A rigid cuff carries a small machine on the forearm, and this piece lies between cuff and skin.
- The cuff's hollow has a radius of 40 mm, is 74 mm long along the arm and spans 78 degrees.
- The smallest forearm has a radius of 37 mm; larger ones, up to about 54 mm, must also sit without hard spots.
- Jerks of up to 70 N act along the arm, and the piece must not creep out of the hollow.
- It touches bare skin for two hours and must not soak up sweat.
- Five are needed a year.

Closed-cell foam takes up no sweat and gives way to arms that don't match the hollow. A thickness of 3 mm fills the space between the R40 hollow and an R37 arm.

The pad is 70 mm long and spans 74 degrees, so it stops 2 mm short of the cuff's ends and about 1.5 mm short of its side rims. There its edges don't catch and peel. It is cut flat by laser, about 50 x 70 mm, and curved as it is glued in. Over that area a 70 N jerk shears the glue by only 0.02 MPa.

The part in CadQuery (millimetres):

```python
"""Arm pad."""

from math import cos, radians, sin
import cadquery as cq

ARM_R = 37
PAD_T, PAD_W, PAD_ARC = 3, 70, 74

outer_r = ARM_R + PAD_T
s, c = sin(radians(PAD_ARC / 2)), cos(radians(PAD_ARC / 2))

pad = (
    cq.Workplane("XY")
    .moveTo(-outer_r * s, -outer_r * c)
    .threePointArc((0, -outer_r), (outer_r * s, -outer_r * c))
    .lineTo(ARM_R * s, -ARM_R * c)
    .threePointArc((0, -ARM_R), (-ARM_R * s, -ARM_R * c))
    .close()
    .extrude(PAD_W / 2, both=True)
)

result = pad
```
